This housing covers a robot vacuum's left drive wheel and carries its swinging arm; 50,000 a year. From the centre of the raised tyre (70 mm across, 18 wide), in mm: the arm's pivot is 61.1 forward and 4 down, a sleeve 28 across, tapering to 27.6, from 9.8 outboard to 12.2 inboard; the arm stops at one point 46.3 forward and 14.8 up: raised with 50 N, 10 to 30 outboard, and after dropping 29° with 20 N, 28 to 30 outboard; a tension spring of 16.5 N, with a 5 mm hook, hangs 29 back, 28 up and 21.5 outboard. Chassis bosses for 2.9 mm screws, 5 down, are 44.5 back and 4.5 inboard, and 84 forward and 4.5 outboard. Two 6 mm pins of the brush deck, ending 22 inboard, must be held down: one 38 forward and 13 down, the other 15 back and 18.5 down, free to rise 3.7.

The arm's sleeve turns directly in this piece, so I mould it in acetal, which slides well and needs no bush. The mould opens along the axle; bore, pegs and shroud all taper that way.

The bore is 28.3 mm at its mouth and narrows with the sleeve, which keeps about 0.3 mm of play. The shroud starts 1 mm outside the tyre on a 2.2 mm back wall. Its rear wall ends 12.7 mm below the raised tyre's centre, but its front wall only 7 mm, to let the arm drop: the tyre passes 61.25 - 35 = 26.25 mm from the pivot. The lower inner edge of a front wall as long as the rear one would be 26.5 mm from it, and the tyre would rub there by up to 0.3 mm; now that edge is 25.3 mm from it, which leaves about 1 mm.

One hollow peg stops the arm both ways, braced by two webs. If the 50 N spread evenly along the arm's flank, its root would see about 25 MPa. Dropped, 20 N at its tip gives about 19 MPa.

The spring's post stands in a boxed corner of the shroud. From there its lever is 12 mm: 16.5 x 12 = 200 N·mm, or about 8 MPa at the hollow root. A thinner end, 4.67 mm, takes the hook.

Two fingers reach inboard over the deck's pins, and two slotted lugs take the screws.

The part in CadQuery (millimetres):

```python
"""Left wheel housing. Shroud over the tyre, the arm's bearing, its stop and the spring's post; two fingers hold the roller deck down.
Origin on the floor under the robot's centre, x outboard, y to the rear, z up; the raised tyre's centre is at (117.5, 0, 35)."""

import math
import cadquery as cq

LEAST_DRAFT = 0.55
WALL = 2.5                                  # robot mouldings
SMALL = {"pilot": 1.7, "clear": 2.5, "boss": 4.6}     # ST2.2 thread-forming screw
FAR = 400                                   # beyond any piece
FLANGE_Z = 22
TOP_Z = 81
MODULE = 0.6
COARSE_MODULE = 0.7
PINION = 13
GEAR = 36
STAGE = MODULE * (PINION + GEAR) / 2
CASE_WALL = 2
TYRE_R = 35
ARM_LONG = 3 * STAGE + COARSE_MODULE * (PINION + GEAR) / 2
ARM_X = 127.3
ARM_DEEP = 18
ARM_PIVOT_Z = 31
ARM_RISE = math.degrees(math.asin((TYRE_R - ARM_PIVOT_Z) / ARM_LONG))
ARM_PIVOT_Y = -ARM_LONG * math.cos(math.radians(ARM_RISE))
SLEEVE_R = 14.4
STOP_PEG, PEG_D = (16, 17.75), 6            # in the arm's frame
SPRING_X, SPRING_POST = 139, (29, 63)
HOOK_PEG_D, HOOK_ROOM = 4.6, 3.5            # the spring's hooks are 5 inside; a washer stands so far beside each
HOUSING_X, HOUSING_SCREWS, HOUSING_Z = (104.5, 106.7, 126.9), [(113, 44.5), (122, -84)], 30
DECK_PIVOT, DECK_STOP, DECK_LIFT = (-38, 22), (15, 16.5), 4

SLOPE = math.tan(math.radians(LEAST_DRAFT))


def polar(r, angle, about=(0, 0)):
    return about[0] + r * math.cos(math.radians(angle)), about[1] + r * math.sin(math.radians(angle))


def section(x):
    """A workplane across the robot's x, drawn on in (y, z)."""
    return cq.Workplane("YZ", origin=(x, 0, 0))


def disc(d, at, wide, narrow):
    """A drafted round peg or bore, of diameter d at level `wide`."""
    return section(wide).moveTo(*at).circle(d / 2).extrude(narrow - wide, taper=LEAST_DRAFT)


def link(plane, a, b, ra, rb):
    """Two circles and their outer tangents."""
    way = math.degrees(math.atan2(b[1] - a[1], b[0] - a[0]))
    spread = math.degrees(math.acos((ra - rb) / math.dist(a, b)))
    return (
        plane.moveTo(*polar(ra, way + spread, a))
        .threePointArc(polar(ra, way + 180, a), polar(ra, way - spread, a))
        .lineTo(*polar(rb, way - spread, b))
        .threePointArc(polar(rb, way, b), polar(rb, way + spread, b))
        .close()
    )


def housing_lug(k):
    """The rear or the front lug."""
    (x, y), back = HOUSING_SCREWS[k], HOUSING_X[0]
    more = (x - back) * SLOPE
    y0, y1 = (37, -76)[k], y + math.copysign(4.5, y)
    return (
        section(back)
        .moveTo((y0 + y1) / 2, HOUSING_Z + WALL / 2)
        .rect(abs(y1 - y0), WALL + 2 * more)
        .extrude(x + 4.9 - back, taper=LEAST_DRAFT)
    )


back, face, edge = HOUSING_X
pivot = (ARM_PIVOT_Y, ARM_PIVOT_Z)
stop = polar(STOP_PEG[1], ARM_RISE + 90, polar(STOP_PEG[0], ARM_RISE, pivot))
low = FLANGE_Z + 0.3

# shroud
r = 38.4
corner = (r, TYRE_R + r)      # square, with two cells: it boxes in the spring's post, so that the shroud stays off the tyre
part = (
    section(back)
    .moveTo(-r, low)
    .lineTo(r, low)
    .lineTo(r, corner[1] - 5)
    .threePointArc(polar(5, 45, (r - 5, corner[1] - 5)), (r - 5, corner[1]))
    .lineTo(0, corner[1])
    .threePointArc(polar(r, 135, (0, TYRE_R)), (-r, TYRE_R))
    .close()
    .extrude(edge - back, taper=LEAST_DRAFT)
)
inner = 36 + (edge - back) * SLOPE
tyre_room = (
    section(edge)
    .moveTo(-inner, low - 1)
    .lineTo(inner, low - 1)
    .lineTo(inner, TYRE_R)
    .threePointArc((0, TYRE_R + inner), (-inner, TYRE_R))
    .close()
    .extrude(face - edge, taper=LEAST_DRAFT)
)
drop_way = (      # the front wall ends higher than the rear one, clear of the tyre as the arm drops
    cq.Workplane("XZ")
    .polyline([
        (face, 0),
        (edge, 0),
        (edge, TYRE_R - 7 + (edge - back) * SLOPE),
        (face, TYRE_R - 7 + (face - back) * SLOPE),
    ])
    .close()
    .extrude(FAR)
)
part = part.cut(tyre_room).cut(drop_way)
part = part.union(
    link(section(back), pivot, (-30, 42), SLEEVE_R + 2.1, 17).extrude(face - back, taper=LEAST_DRAFT)
)

# cells
more = (edge - face) * SLOPE
y0, y1, z0, z1 = 16, corner[0] - 2.2, TYRE_R + 16, corner[1] - 2.2
cells = (
    section(edge)
    .moveTo((y0 + y1) / 2, (z0 + z1) / 2)
    .rect(y1 - y0, z1 - z0)
    .extrude(face - edge, taper=LEAST_DRAFT)
    .cut(disc(2 * (38.2 + more), (0, TYRE_R), face, edge))
    .cut(
        link(section(face), SPRING_POST, corner, PEG_D / 2 + more, 1.1 + more)
        .extrude(edge - face, taper=LEAST_DRAFT)
    )
)
part = part.cut(cells)

# the arm's bearing and its stop
part = part.union(disc(2 * SLEEVE_R + 4, pivot, back, edge + 0.2))
part = part.union(disc(PEG_D + 0.45, stop, back, ARM_X + ARM_DEEP + CASE_WALL - 0.3))
for a, b in ((pivot, stop), (stop, polar(37.6, 150, (0, TYRE_R)))):      # webs that brace the stop
    part = part.union(link(section(back), a, b, 1.3, 1.3).extrude(edge - back, taper=LEAST_DRAFT))
part = part.cut(disc(2 * SLEEVE_R - 0.5, pivot, edge + 0.2, back))

# the spring's post
part = part.union(disc(PEG_D + 0.8, SPRING_POST, back, SPRING_X - HOOK_ROOM))
part = part.union(disc(HOOK_PEG_D + 0.07, SPRING_POST, SPRING_X - HOOK_ROOM, SPRING_X + HOOK_ROOM))
part = part.cut(disc(3.4, stop, back, SPRING_X))
part = part.cut(disc(3.4, SPRING_POST, back, SPRING_X - 2 * HOOK_ROOM))
part = part.cut(
    section(SPRING_X - HOOK_ROOM).moveTo(*SPRING_POST).circle(SMALL["pilot"] / 2).extrude(2 * HOOK_ROOM)
)

# lugs, with open slots for the screws
x, y = HOUSING_SCREWS[1]
past_brush = (
    cq.Workplane("XY")
    .polyline([(back - 1, -76.5), (back + 3, -76.5), (x - 1.4, y - 5.5), (back - 1, y - 5.5)])
    .close()
    .extrude(TOP_Z)
)
for k, at in enumerate(HOUSING_SCREWS):
    slot = link(cq.Workplane("XY"), at, (at[0] + 12, at[1]), 1.6, 1.8).extrude(TOP_Z)
    lug = housing_lug(k).cut(slot)
    if k == 1:
        lug = lug.cut(past_brush)
    part = part.union(lug)

# fingers over the roller deck
lift = (DECK_STOP[0] - DECK_PIVOT[0]) * math.sin(math.radians(DECK_LIFT))
for y, z in ((DECK_PIVOT[0], DECK_PIVOT[1] + 3.05), (DECK_STOP[0] + 0.5, DECK_STOP[1] + 2.9 + lift)):
    part = part.union(
        section(back).moveTo(y - 0.75, z + 1.3).rect(4.5, 2.6).extrude(91.5 - back, taper=LEAST_DRAFT)
    )

result = part
```
